Needed: 150 caps a year to clamp and seal the bearings on which a robot's arm slews. Heights run up from the housing's top face. The bearing pair's outer rings, 65 mm across, end 2 mm below it and may be 0.24 mm short in width. Around them is a 69 mm bore whose floor lies 3.2 mm down, with an O-ring of 1.5 mm cord on it. The housing's flat top reaches 43.5 mm radius and has four M3 threads at 37.5 mm radius, at 60, 120, 240 and 300 degrees. A 55 mm shaft passes through, with a lip seal 63 mm outside and 5 mm high. The arm's foot sweeps 5.5 mm above the top face. The arm can tilt the bearings with 42 Nm, in rain and mud.

Clamping comes first. To keep the rings seated at a mean radius of 31 mm, the cap must press with 2 x 42 / 0.031 = 2.7 kN, which four M3 screws can give. The cap therefore stands on the rings by its spigot, and its flange stays 0.4 mm clear of the housing. A pair that is 0.24 mm short is still clamped.

That open gap needs a seal, so the spigot also squeezes the O-ring from 1.5 to 1.2 mm. The lip seal sits in a 63 mm bore, against a step that narrows to 59 mm.

The flange is 85 mm across and 4.6 mm thick. Its top lies 5 mm up, half a millimetre under the arm's foot, which is why the screws are countersunk. I turn it from 6061 and cut spigot and clamping face in one chucking, so they run true to each other.

The part in CadQuery (millimetres):

```python
"""Turret cap. z runs up, and the housing's top face lies at z = 33."""

import math
import cadquery as cq

CLEAR = {2: 2.4, 2.5: 2.9, 3: 3.4, 4: 4.5, 5: 5.5}


def polar(radius, degrees):
    return radius * math.cos(math.radians(degrees)), radius * math.sin(math.radians(degrees))


CLAMP_GAP = 0.4  # under a bearing cap or retainer: it still clamps a pair of rings that is 0.24 under width
TURRET_TOP = 33
TURRET_BEARINGS = (17, 31)
TURRET_CAP_SCREWS = [polar(37.5, a) for a in (60, 120, 240, 300)]
CAP_Z = (TURRET_TOP + CLAMP_GAP, 38)  # the cap stands on the bearing's outer ring by its spigot
TURRET_CAP = [(68.96, TURRET_BEARINGS[1]), (68.96, CAP_Z[0]), (85, CAP_Z[0]), (85, CAP_Z[1])]
TURRET_CAP_BORE = [(59, TURRET_BEARINGS[1]), (59, TURRET_TOP), (63, TURRET_TOP), (63, CAP_Z[1])]


def half_section(outer, bore):
    """A turned piece's half section as an outline in (radius, z)."""
    return [(d / 2, z) for d, z in [*outer, *bore[::-1]]]


def countersunk(body, points, z, size):
    head = 2.24 * size + 0.1
    return body.copyWorkplane(cq.Workplane("XY", origin=(0, 0, z))).pushPoints(points).cskHole(CLEAR[size], head, 90)


cap = (
    cq.Workplane("XZ")
    .polyline(half_section(TURRET_CAP, TURRET_CAP_BORE))
    .close()
    .revolve(360, (0, 0, 0), (0, 1, 0))
)
cap = cap.faces("<Z").edges().chamfer(0.3)
cap = cap.edges("%CIRCLE").edges(cq.selectors.RadiusNthSelector(-1)).edges("<Z").chamfer(0.3)
cap = cap.faces(">Z").edges(cq.selectors.RadiusNthSelector(-1)).chamfer(0.8)
cap = cap.faces(">Z").edges(cq.selectors.RadiusNthSelector(0)).chamfer(0.4)
cap = countersunk(cap, TURRET_CAP_SCREWS, CAP_Z[1], 3)

result = cap
```
